A pipette's 1.64 mm steel piston needs a head that links it to the drive, takes its return spring and, late in the stroke, pushes a second tube.

Heights are above that tube's top face, at rest. The piston reaches up to 35.3 mm and has a groove, 1.34 mm across, from 24.8 to 26.8 mm.

- Tube: its rim is 2.8 mm inside and 3.9 mm outside. Push it for the last 0.5 mm of a 12.5 mm stroke. It lies inside a 4.2 mm bore that ends at 3.4 mm.
- Return spring: 6.0 mm inside, 7.2 mm outside, pushing up at 33.3 mm with 3.6 to 6.7 N.
- Drive spindle: a conical socket, 3.4 mm at its mouth, with a 1.4 mm floor at 57 mm. It only rests on the head, and turns on it during setting.
- Surrounding sleeve: 8.2 mm bore up to 36.5 mm, then a hexagon 6.7 mm across flats.

The spindle pushes with about 14 N at most. The head is steamed at 121 °C for 20 minutes. 100,000 a year.

The head has to withstand steam at 121 °C and grip a slim steel piston, so I mould it in PVDF straight onto the piston. The plastic fills the piston's groove and locks there.

The nose sits 12 mm above the tube, so it touches after 12 of the 12.5 mm. It is 3.4 mm across at its end, to land on the tube's rim, and 3.7 mm behind that, to pass the 4.2 mm bore. It stays that slim for 4.8 mm, because it enters the bore by 3.9 mm.

A 5.8 mm shoulder centres the spring under a 7.6 mm flange. The flange has a flat 3.3 mm from the axis for the gate, so that its stub cannot rub on the sleeve.

Above it a 3.4 mm stem reaches the spindle and tapers to a 1.2 mm end. The taper finds the socket when the parts are joined. The small end gives little drag as the spindle turns, yet 14 N on its 1.13 mm² is only about 12 MPa.

CAD program (FreeCAD, mm):

```python
"""Piston head.

X runs up the axis from the nose's end, which at rest is 12 mm above the tube's top face.
TUBE_X, PISTON_X, PISTON_HEAD_X, FLANGE_X and HEX_X count from the pipette's lower end, 110.2 mm below that face."""

import math

import FreeCAD as App
import Part
from FreeCAD import Vector

PISTON_D = 1.64
STROKE, BLOW_OUT, BOOST = 10, 2.5, 0.5  # the main stroke, the extra stroke after it, and the last part of that, which also moves the tube
FULL = STROKE + BLOW_OUT
TUBE_X = 102.2
TUBE_LENGTH = 8
PILOT_R = 2.9
PISTON_X, PISTON_LENGTH, FLANGE_X = 87, 58.5, 143.5
PISTON_HEAD_X = TUBE_X + TUBE_LENGTH + FULL - BOOST
PISTON_R = PISTON_D / 2
HEAD_FLAT = 3.3
PISTON_PROFILE = [(0, PISTON_R - 0.2), (0.7, PISTON_R), (48, PISTON_R), (48, PISTON_R - 0.15), (50, PISTON_R - 0.15), (50, PISTON_R), (PISTON_LENGTH, PISTON_R)]
HEX_X = 166
SOCKET = 1.2


def polyline(*corners):
    """The edges through corners (x, radius)."""
    return Part.makePolygon([Vector(x, r, 0) for x, r in corners]).Edges


def turned(edges):
    """Revolves a closed outline of (x, radius) about X."""
    return Part.Face(Part.Wire(edges)).revolve(Vector(0, 0, 0), Vector(1, 0, 0), 360)


def make_piston():  # with a lead-in for the seal and a groove that keys the head
    return turned(polyline((0, 0), *PISTON_PROFILE, (PISTON_LENGTH, 0), (0, 0)))


flange, tip = FLANGE_X - PISTON_HEAD_X, HEX_X + SOCKET - PISTON_HEAD_X
back, stem_r, fillet_r = flange + 1.5, 1.7, 0.8
mid = fillet_r * (1 - math.sqrt(0.5))
fillet = Part.Arc(Vector(back, stem_r + fillet_r, 0),
                  Vector(back + mid, stem_r + mid, 0),
                  Vector(back + fillet_r, stem_r, 0)).toShape()
head = turned(
    polyline((0, 0), (0, 1.7), (1, 1.85), (4.8, 1.85), (6, 2.4), (flange - 3, 2.4), (flange - 2, PILOT_R), (flange, PILOT_R), (flange, 3.8),
             (back, 3.8), (back, stem_r + fillet_r))
    + [fillet]
    + polyline((back + fillet_r, stem_r), (tip - 1.6, stem_r), (tip, 0.6), (tip, 0), (0, 0)))
head = head.cut(Part.makeBox(tip, 10, 2, Vector(0, -5, HEAD_FLAT)))  # a flat keeps the gate's vestige off the drive sleeve
head = head.cut(make_piston().translated(Vector(PISTON_X - PISTON_HEAD_X, 0, 0)))

result = head
Part.show(result)
```
